The rotation drive of a turntable hangs under a steel deck on this plate. Origin: the pinion's axis; (u, v) in mm.

- Below: a worm reducer, 75 kg with its motor, with a 180 spigot, 4 high, and eight M12 threads on a 215 circle, the first at 22.5 degrees.
- Above: a bearing boss with a 100 spigot, 10 long, and a 172 flange with four M12 screws on a 148 circle, at 45 degrees. It stands in a 178 hole in the deck.
- The deck, flat on the plate's top, has M12 threads at (−25, ±156) and (115, ±156), and 12 mm dowel holes at (45, ±156).
- The table's axis is at (−298.5, −80). Round it, screw heads 24 across on a 343 circle must stay open to a key from below.

The pinion pushes sideways with 24 kN, 82 mm above the plate. The drive must go back in place without setting. Sixty a year.

Here accuracy matters more than strength. The boss's bore, the reducer's recess and the dowel holes are cut in one set-up, so the pinion returns to its place each time. The blank is laser-cut S235, 292 by 340 mm and 20 thick.

That thickness holds a 5 mm recess for the reducer's spigot below and still leaves 15 mm for the boss's spigot and its M12 threads above.

The reducer's eight screws lie under the deck, beyond its 178 mm hole, so their heads are countersunk flush.

Toward the table's axis the plate is cut back to a radius of 185 mm. The ring of screw heads reaches 171.5 + 12 = 183.5 mm, so a key can pass the plate. Where the reducer or its motor hangs below a head, it must be an offset key.

The pinion's push tips the plate with 24 × 0.082 = 2.0 kN m. Over about 0.33 m that is 6 kN on a pair of M12 screws.

CAD program (FreeCAD, mm):

```python
"""Reducer plate."""

import FreeCAD as App
import Part
from FreeCAD import Vector
from math import cos, radians, sin

MODULE = 6
ROTATION_SPIGOT_D = 180
REDUCER_FACE_PCD = 215
RING_Z, ROTATION_PINION_Z, PINION_BEARING = 86, 17, 15      # teeth, teeth, degrees from u to the line from the table's axis to the pinion's
ROTATION_CENTRES = MODULE * (RING_Z + ROTATION_PINION_Z) / 2
BOSS_PCD = 148
BOSS_SPIGOT_D = 100
REDUCER_PLATE, REDUCER_PLATE_T, REDUCER_RECESS = (292, 340), 20, 5
KEY_ROOM_R = 185
REDUCER_PLATE_SCREWS = [(u, v) for u in (-25, 115) for v in (-156, 156)]
REDUCER_DOWELS = [(45, -156), (45, 156)]
REDUCER_DOWEL_D = 12
REGISTER_PLAY = 0.1
CLEARANCE = {4: 4.5, 5: 5.5, 6: 6.6, 8: 9, 10: 11, 12: 13.5, 16: 17.5}
COUNTERSINK = {8: 18, 12: 27}


def polar(radius, angle, centre=(0, 0)):
    return (centre[0] + radius * cos(radians(angle)), centre[1] + radius * sin(radians(angle)))


def circle_of(radius, count, start=0):
    return [polar(radius, start + 360 * k / count) for k in range(count)]


PINION_AT = polar(ROTATION_CENTRES, PINION_BEARING)
BOSS_SCREWS = circle_of(BOSS_PCD / 2, 4, 45)
REDUCER_FACE_HOLES = circle_of(REDUCER_FACE_PCD / 2, 8, 22.5)


def holes(shape, points, diameter):
    """Round holes through the plate."""
    for x, y in points:
        shape = shape.cut(Part.makeCylinder(diameter / 2, REDUCER_PLATE_T, Vector(x, y, 0)))
    return shape


def countersunk(shape, points, size):
    """Clearance holes with 90 degree countersinks in the plate's top."""
    shape = holes(shape, points, CLEARANCE[size])
    r = COUNTERSINK[size] / 2
    for x, y in points:
        shape = shape.cut(Part.makeCone(0, r, r, Vector(x, y, REDUCER_PLATE_T - r)))
    return shape


def reducer_plate_blank():
    width, height = REDUCER_PLATE
    blank = Part.makeBox(width, height, REDUCER_PLATE_T, Vector(-width / 2, -height / 2, 0))
    corners = [e for e in blank.Edges if e.BoundBox.ZLength > REDUCER_PLATE_T / 2]
    blank = blank.makeFillet(10, corners)
    return holes(blank, [(-PINION_AT[0], -PINION_AT[1])], 2 * KEY_ROOM_R)


plate = reducer_plate_blank()
plate = holes(plate, [(0, 0)], BOSS_SPIGOT_D)
plate = holes(plate, BOSS_SCREWS, 12)
plate = holes(plate, REDUCER_PLATE_SCREWS, CLEARANCE[12])
plate = holes(plate, REDUCER_DOWELS, REDUCER_DOWEL_D)
plate = plate.cut(Part.makeCylinder((ROTATION_SPIGOT_D + REGISTER_PLAY) / 2, REDUCER_RECESS))
plate = countersunk(plate, REDUCER_FACE_HOLES, 12)

result = plate
Part.show(result)
```
